Two of these cross members carry the battery tray of a rail cart between its side girders, and together they hold 200 kg. The girders' inner faces are 1,320 mm apart, and each has a bottom flange whose top is the height datum and which projects 35 mm inward; the tray's underside may lie up to 80 above that datum. Each member takes two M10 tie rods from above, 356 either side of the centreline, whose nuts tighten underneath and must not hang below the member; the cart runs indoors, and 240 members are needed a year.

Each member carries about 100 kg over a 1,320 mm span, and its nuts need shelter. A channel laid with its back up does both: the tray rests on a flat 100 mm face, and the nuts sit between the legs.

I choose 100 × 50 × 6 in S235. With the blocks spread over the middle 690 mm, the bending moment is about 490 N × 488 mm = 239 N m. On a modulus of 7.4 cm³ that is 32 MPa, which leaves plenty for jolts over rail joints.

The ends stand on the girder flanges, so the welds to the webs mainly hold the member in place. The tray then lies 50 mm above the datum. The work is two saw cuts and two 11 mm holes.

The part in FreeCAD (millimetres):

```python
"""Tray bearer, lying along Z. Y points down from the face under the tray, so the datum, the top of the girders' flanges, is at Y = 50."""

import FreeCAD as App
import Part
from FreeCAD import Vector

PLATE = 10
INNER_WEB_Y = 665
SPAN_Y = INNER_WEB_Y - PLATE / 2
BEARER = (100, 50, 6)
ROD_Y = 356
CLEAR = {3: 3.4, 4: 4.5, 5: 5.5, 6: 6.6, 8: 9, 10: 11, 12: 13.5, 16: 17.5}
SIDES = (-1, 1)
size = BEARER
length = 2 * SPAN_Y
holes = [(side * ROD_Y, CLEAR[10]) for side in SIDES]

width, height, wall = size
part = Part.makeBox(width, height, length, Vector(-width / 2, 0, -length / 2))
part = part.cut(Part.makeBox(width - 2 * wall, height, length, Vector(-width / 2 + wall, wall, -length / 2)))
for z, d in holes:
    part = part.cut(Part.makeCylinder(d / 2, 2 * wall, Vector(0, 0, z), Vector(0, 1, 0)))

result = part
Part.show(result)
```
